An encoder with its own bearings rides on the end of a motor shaft, and something must stop its body from turning without forcing those bearings. The shaft end runs out by a few hundredths of a millimetre and moves about 0.07 mm lengthwise as the motor warms to 100 °C. The motor's rear face has two M3 threads on a 48 mm circle at 0° and 180°. The encoder, 40 mm across, has two M2 threads on a 30 mm circle at 90° and 270°, in pads 3.5 mm from that face. A 12 mm hub turns in the middle. During assembly the encoder must be trimmed by at least 6° each way and then locked from behind. Production is 20,000 a year.

A plate of hard 301 strip, 0.2 mm thick, is stiff in its own plane and soft across it. That holds the body against turning yet lets it tilt and shift lengthwise.

The plate is a 23 mm ring with two ears for the encoder and, at right angles to them, two wings for the motor. The parts of the ring between ears and wings do the bending. Its 16 mm bore clears the hub by 2 mm all round.

Each wing is 14 mm wide and steps down to the motor's face, so no spacers are needed. The M3 screws lie at radius 24 mm, outside the encoder's body, where a driver reaches them from behind. Their slots allow 3 mm of travel each way: 3 / 24 rad, or 7°. Blanking and bending are done in one pass on a multi-slide.

CAD program (FreeCAD, mm):

```python
"""Encoder spring. Holds the encoder body against turning and lets it follow the shaft's run-out."""

import math

import FreeCAD as App
import Part
from FreeCAD import Vector

M2 = 2
M3 = 3
CLEARANCE = {M2: 2.4, M3: 3.4}
REAR_X = 89.5
REAR_T = 6.5
REAR_FACE_X = REAR_X + REAR_T
ENCODER_X = 99.5
ENCODER_D = 40
SPRING_T, SPRING_BEND_R, SPRING_RING, SPRING_BORE = 0.2, 1.2, 23, 16
WING_W, WING_STEP, WING_END, WING_CIRCLE, WING_SLOT, WING_CORNER_R = 14, 19, 27.5, 48, 6, 1.5
EAR_W, EAR_CIRCLE = 7, 30
SPRING_H = ENCODER_X - REAR_FACE_X
PLAN_Z, PLAN_H = -2 * SPRING_H, 4 * SPRING_H


def cylinder(radius, x=0, y=0):
    """An upright cylinder through the full height of the plan."""
    return Part.makeCylinder(radius, PLAN_H, Vector(x, y, PLAN_Z))


def slot(x, centres, width):
    """An upright slot along y, with the given distance between the centres of its ends."""
    r, y = width / 2, centres / 2
    a, b = Vector(x + r, -y, PLAN_Z), Vector(x + r, y, PLAN_Z)
    c, d = Vector(x - r, y, PLAN_Z), Vector(x - r, -y, PLAN_Z)
    outline = Part.Wire([
        Part.LineSegment(a, b).toShape(),
        Part.Arc(b, Vector(x, y + r, PLAN_Z), c).toShape(),
        Part.LineSegment(c, d).toShape(),
        Part.Arc(d, Vector(x, -y - r, PLAN_Z), a).toShape(),
    ])
    return Part.Face(outline).extrude(Vector(0, 0, PLAN_H))


def spring_plan(wing_end, slot_at):
    """The spring plate from above, or its flat blank: a ring with two ears and two slotted wings."""
    wings = Part.makeBox(2 * wing_end, WING_W, PLAN_H, Vector(-wing_end, -WING_W / 2, PLAN_Z))
    corners = [e for e in wings.Edges if e.BoundBox.ZLength > PLAN_H / 2]
    wings = wings.makeFillet(WING_CORNER_R, corners)
    plan = cylinder(SPRING_RING / 2).fuse(slot(0, EAR_CIRCLE, EAR_W)).fuse(wings).removeSplitter()
    holes = [cylinder(SPRING_BORE / 2)]
    for side in (-1, 1):
        holes.append(cylinder(CLEARANCE[M2] / 2, 0, side * EAR_CIRCLE / 2))
        holes.append(slot(side * slot_at, WING_SLOT, CLEARANCE[M3]))
    for hole in holes:
        plan = plan.cut(hole)
    return plan


low, high, reach = SPRING_T / 2, SPRING_H - SPRING_T / 2, WING_END + 1


def sheet_side(t):
    """The points of one side of the bent sheet, from left to right, at height t above its middle line."""
    r = SPRING_BEND_R + SPRING_T / 2
    r_low, r_high = r - t, r + t
    x_low, x_high = -WING_STEP - r, -WING_STEP + r
    k = math.sqrt(0.5)
    left = [
        (-reach, low + t),
        (x_low, low + t),
        (x_low + k * r_low, low + r - k * r_low),
        (x_low + r_low, low + r),
        (x_high - r_high, high - r),
        (x_high - k * r_high, high - r + k * r_high),
        (x_high, high + t),
    ]
    right = [(-x, z) for x, z in reversed(left)]
    return [Vector(x, -ENCODER_D / 2, z) for x, z in left + right]


top = sheet_side(SPRING_T / 2)
bottom = sheet_side(-SPRING_T / 2)[::-1]
edges = []
for p, next_start in ((top, bottom[0]), (bottom, top[0])):
    for i in (0, 3, 6, 9):
        edges.append(Part.LineSegment(p[i], p[i + 1]).toShape())
        edges.append(Part.Arc(p[i + 1], p[i + 2], p[i + 3]).toShape())
    edges.append(Part.LineSegment(p[12], p[13]).toShape())
    edges.append(Part.LineSegment(p[13], next_start).toShape())

sheet = Part.Face(Part.Wire(edges)).extrude(Vector(0, ENCODER_D, 0))
spring = sheet.common(spring_plan(WING_END, WING_CIRCLE / 2)).removeSplitter()

result = spring
Part.show(result)
```
